Forty of these straps a year fasten a stretch neoprene sleeve round a diver's thigh, so that assist cords can pull on it.

- The relaxed sleeve is 140 mm in diameter outside. It stretches to fit thighs of 415 to 560 mm circumference.
- The strap is sewn to the sleeve at one place only, at the front of the thigh, and must not stop the sleeve from stretching elsewhere. That place is 296 mm from the inner end on the upper strap and 249 mm on the lower one.
- A hook tab with 63 mm of free hooks is sewn to the strap's outer end. It must find a hold at every thigh size.
- A second strap lies parallel, 44 mm from centre to centre.
- Hoop tension in use is 53 N.
- It is closed with gloves on, and used in sea water.

The hook tab must hold anywhere, so the strap is webbing with a loop face over its whole length, not a strip with one patch.

It goes once round the sleeve, climbs over its own inner end within 20 degrees and laps itself by another 122 degrees. On the relaxed sleeve that lap is 72.35 mm × 2.13 = 154 mm long. The largest thigh uses up 560 − 415 = 145 mm of it, so the circle still closes and the hooks still land on loop. The whole strap is about 600 mm long.

A width of 38 mm leaves 6 mm to the neighbouring strap and puts 63 × 38 mm, or 24 cm², of hooks to work against 53 N. The thickness is 1.5 mm.

The ends are cut and sealed, and the strap is heat-set round a drum so that it curls round the leg by itself.

CAD program (CadQuery, mm):

```python
"""Thigh strap."""

import math
import cadquery as cq

BELT_W = 38
WEB_T = 1.5
PLY = WEB_T + 0.1
THIGH_D = 140
STRAP_LAP = 122
STRAP_RAMP = 20
RAMP_R = 30


def radial(degrees, distance, along=0):
    """The point at (degrees from the strap's inner end, distance from the leg's axis), moved along the tangent there."""
    a = math.radians(degrees)
    return (
        distance * math.sin(a) + along * math.cos(a),
        -distance * math.cos(a) + along * math.sin(a),
    )


def ramp(near, radius):
    """Start, middle and end of the bend where the strap climbs onto its own inner end."""
    far = near + PLY
    turn = math.radians(STRAP_RAMP)
    leg = radius * math.tan(turn / 2)
    start = (far - near * math.cos(turn)) / math.sin(turn) - leg
    end = leg - (near - far * math.cos(turn)) / math.sin(turn)
    return (
        radial(360 - STRAP_RAMP, near, start),
        radial(
            360 - STRAP_RAMP,
            near - radius * (1 - math.cos(turn / 2)),
            start + radius * math.sin(turn / 2),
        ),
        radial(360, far, end),
    )


def make_thigh_strap():
    """Loop-faced webbing, bar-tacked to the sleeve at the front of the thigh only, so that the sleeve stretches beneath it."""
    inner = THIGH_D / 2
    outer = inner + WEB_T
    step = (360 - STRAP_RAMP) / 4
    inner_ramp = ramp(inner, RAMP_R - WEB_T / 2)
    outer_ramp = ramp(outer, RAMP_R + WEB_T / 2)

    strap = cq.Workplane("XY").workplane(offset=-BELT_W / 2).moveTo(*radial(0, inner))
    for k in range(4):
        strap = strap.threePointArc(radial(step * (k + 0.5), inner), radial(step * (k + 1), inner))
    strap = (
        strap.lineTo(*inner_ramp[0])
        .threePointArc(inner_ramp[1], inner_ramp[2])
        .lineTo(*radial(360, inner + PLY))
        .threePointArc(radial(360 + STRAP_LAP / 2, inner + PLY), radial(360 + STRAP_LAP, inner + PLY))
        .lineTo(*radial(360 + STRAP_LAP, outer + PLY))
        .threePointArc(radial(360 + STRAP_LAP / 2, outer + PLY), radial(360, outer + PLY))
        .lineTo(*outer_ramp[2])
        .threePointArc(outer_ramp[1], outer_ramp[0])
        .lineTo(*radial(360 - STRAP_RAMP, outer))
    )
    for k in reversed(range(4)):
        strap = strap.threePointArc(radial(step * (k + 0.5), outer), radial(step * k, outer))
    return strap.close().extrude(BELT_W)


result = make_thigh_strap()
```
